This is the fixed part of a brushless outrunner that drives a drone's propeller at 20,500 rpm at full throttle, and runs at 25,500 rpm without load. Heights count from the top of the arm it stands on.

The arm offers four M3 screws on a 16 mm circle, 45 degrees off the arm's line; they enter the base by 3.2 mm. Two 3 x 8 x 3 mm bearings carry the shaft, the lower flush with the arm, the upper ending at 13.6 mm. The wound stator has a 10 mm bore and sits from 5 to 13 mm, with coils down to 3.7 mm. The rotor's rim is 25.2 mm across and starts at 3.7 mm. Its magnets run 0.25 mm from the stator.

Three 1.5 mm leads leave side by side along the arm, toward the craft. Thrust is 3.3 N and peak torque 0.075 N m. Grass and dust are normal. Yearly need: 8,000.

With a 0.25 mm air gap, the bearings and the stator must share one axis. So the base is turned from 7075 aluminium, with both bearing seats and the stator's column cut in one chucking.

The column is just under 10 mm across, for the bonded stator, and steps out to 11.5 mm below 5 mm height to carry it. The bearing seats are 7.99 mm for a light press. The bore narrows to 7 mm between them, which gives each bearing a shoulder.

The foot is a disc 24.8 mm across and 3.3 mm high, 0.4 mm below the rotor. Windows milled from below leave four spokes 5.2 mm wide, each with a tapped M3 hole. The screws' 3.2 mm stops just inside the metal, clear of the coils. Between the spokes the underside is relieved by 0.9 mm, so the base stands on its centre and four feet. A 7.5 mm gap in the rim lets the leads out.

CAD program (build123d, mm):

```python
"""Motor base. The leads leave toward -x."""

import math
from build123d import *

UP = (Align.CENTER, Align.CENTER, Align.MIN)
M3 = 3
ARM_ANGLES = (225, 315, 45, 135)  # directions of the four screw holes, from +x
MOTOR_PCD = 16
BASE_D, BASE_H, FOOT_H, SPOKE_W = 24.8, 3.3, 0.9, 5.2
BASE_GROOVE = (1.7, 2.2, 0.25)  # from, to, depth
BASE_WINDOW, WINDOW_R, LEAD_GAP = (6.2, 11.2), 1.1, 7.5
COLUMN_D, COLUMN_H, COLUMN_STEP_D, COLUMN_BORE = 10, 13.6, 11.5, 7
BEARING_D = 8
BEARING_W = 3
BEARING_SEAT = BEARING_D - 0.01  # N7
STATOR_Z = 5
LEAD_R = 8.5
GLUE = 0.02
EDGE = 0.3  # lead-in chamfers


def polar(along, across, angle):
    """A point given along and across a line from the origin."""
    c, s = math.cos(math.radians(angle)), math.sin(math.radians(angle))
    return along * c - across * s, along * s + across * c


def turned(profile):
    """The section (radius, z) of a round piece."""
    with BuildSketch(Plane.XZ) as section:
        Polygon(*profile, align=None)
    return section.sketch


MOTOR_HOLES = [polar(MOTOR_PCD / 2, 0, a) for a in ARM_ANGLES]


def between_spokes(inner, outer, count, spoke, radius):
    """The opening on +x between two of count spokes."""
    with BuildSketch() as window:
        Circle(outer)
        Circle(inner, mode=Mode.SUBTRACT)
        apex = spoke / 2 / math.sin(math.pi / count)
        Polygon((apex, 0), *[Vector(apex, 0) + Vector(polar(3 * outer, 0, s * 180 / count)) for s in (-1, 1)], align=None, mode=Mode.INTERSECT)
        fillet(window.vertices(), radius)
    return window.sketch


def base_window():
    return between_spokes(*BASE_WINDOW, 4, SPOKE_W, WINDOW_R)


def base_relief():
    return between_spokes(BASE_WINDOW[0], BASE_D / 2 + 3, 4, SPOKE_W, WINDOW_R)


rim, (low, high, deep), seat, bore = BASE_D / 2, BASE_GROOVE, BEARING_SEAT / 2, COLUMN_BORE / 2
profile = [(seat + 0.2, 0), (rim, 0), (rim, low), (rim - deep, low), (rim - deep, high), (rim, high), (rim, BASE_H),
           (COLUMN_STEP_D / 2, BASE_H), (COLUMN_STEP_D / 2, STATOR_Z), (COLUMN_D / 2 - GLUE, STATOR_Z),
           (COLUMN_D / 2 - GLUE, COLUMN_H - EDGE), (COLUMN_D / 2 - GLUE - EDGE, COLUMN_H), (seat + 0.2, COLUMN_H), (seat, COLUMN_H - 0.2),
           (seat, COLUMN_H - BEARING_W), (bore, COLUMN_H - BEARING_W), (bore, BEARING_W), (seat, BEARING_W), (seat, 0.2)]
window, relief = base_window(), base_relief()
with BuildPart() as base:
    revolve(turned(profile), Axis.Z)
    for angle in range(0, 360, 90):
        extrude(window.rotate(Axis.Z, angle), BASE_H, mode=Mode.SUBTRACT)
        extrude(relief.rotate(Axis.Z, angle), FOOT_H, mode=Mode.SUBTRACT)
    with Locations((-rim, 0)):
        Box(2 * (rim - LEAD_R), LEAD_GAP, BASE_H, align=UP, mode=Mode.SUBTRACT)
    with Locations(*MOTOR_HOLES):
        Hole(M3 / 2)

result = base.part
```
